Three toggle latches hold the lid of a flux vessel down on its gasket. The vessel is a painted steel cylinder, 305 mm outside, with a wall of only 2 mm, and it runs under 0.2 bar of suction. We need something on the wall to screw each latch to without piercing it.

Datum is the vessel's rim. The latch has a flat base 22 mm wide and 2 mm thick, whose lower end is 106 mm below the rim. Two holes for M4 screws lie one above the other, 14 mm apart, centred 91 mm below the rim. Each latch pulls upward with about 150 N. A worn latch must be replaceable. With six on a machine, we need 180 a year.

Screws through the 2 mm wall would leak air, so the thread goes into a small block welded outside. It is 5 mm thick: an M4 x 6 screw passes the latch's 2 mm base and enters 4 mm, so its tip stops 1 mm short of the shell.

The pad is 22 mm wide like the latch, and 30 mm high. Centred on the screws, it ends flush with the latch's base at the bottom. Across 22 mm the round shell falls away by only 0.4 mm, so a flat back can be welded on as it is.

S235 welds to the steel shell. The blank is laser-cut and the two holes tapped M4.

The part in FreeCAD (millimetres):

```python
"""Latch pad. Its back lies on the vessel at z = 0, Y points up, and the origin is 91 below the vessel's rim."""

import FreeCAD as App
import Part
from FreeCAD import Vector

LATCH_SCREWS = (-7, 7)
LATCH_PAD = (22, 30, 5)  # keeps the latch's screws out of the suction


def make_plate(w, h, t, holes=()):
    plate = Part.makeBox(w, h, t, Vector(-w / 2, -h / 2, 0))
    for x, y, d in holes:
        plate = plate.cut(Part.makeCylinder(d / 2, t + 2, Vector(x, y, -1)))
    return plate


result = make_plate(*LATCH_PAD, [(0, z, 4) for z in LATCH_SCREWS])
Part.show(result)
```
